- Shows type, ratings and serial number on the side of a servo motor for the motor's whole life.
- Text: six lines, at least 1.5 mm high, up to 24 characters each.
- Neighbour: one anodised flat of the motor's frame, 44 mm wide between its rounded edges and 72 mm long. The text runs along the shaft.
- The flat gets warm, up to about 90 °C, and is wiped with oily cloths and splashed with water.
- It must not catch on cables or hands.
- 50,000 a year.

Printed PET film bears the warmth, oil and water, which paper would not. It is bought with adhesive on its back and die cut on the roll.

Six lines at 2 mm pitch take 12 mm, and a 1 mm margin above and below makes the label 14 mm wide. Twenty-four characters of about 1.2 mm take 29 mm, so 34 mm leaves a margin at both ends. That lies well inside the flat, clear of the rounded edges where film would lift.

At 0.1 mm thick there is hardly an edge to catch. The corners have a 0.5 mm radius, because a sharp tip peels first.

The model, in build123d:

```python
"""Label."""

import math
from build123d import *

LABEL_L = 34
LABEL_W = 14
LABEL_T = 0.1


def outline(corners):
    """A face through corners (x, y, radius): straight runs and tangent arcs."""
    bends = []
    for before, (x, y, radius), after in zip(corners[-1:] + corners, corners, corners[1:] + corners[:1]):
        corner = Vector(x, y)
        a, b = (Vector(before[:2]) - corner).normalized(), (Vector(after[:2]) - corner).normalized()
        half = math.radians(a.get_angle(b)) / 2
        run, bulge = radius / math.tan(half), radius / math.sin(half) - radius
        bends.append((corner + a * run, corner + (a + b).normalized() * bulge, corner + b * run) if radius else (corner,))
    edges = [Edge.make_three_point_arc(*bend) for bend in bends if len(bend) == 3]
    edges += [Edge.make_line(bend[-1], following[0]) for bend, following in zip(bends, bends[1:] + bends[:1])]
    face = Face(Wire(edges))
    return face if face.normal_at().Z > 0 else -face


def box_corners(x0, x1, y0, y1, radius=0):
    return [(x1, y0, radius), (x1, y1, radius), (x0, y1, radius), (x0, y0, radius)]


LABEL_CORNERS = box_corners(-LABEL_L / 2, LABEL_L / 2, -LABEL_W / 2, LABEL_W / 2, 0.5)

with BuildPart() as label:
    extrude(outline(LABEL_CORNERS), LABEL_T)

result = label.part
```
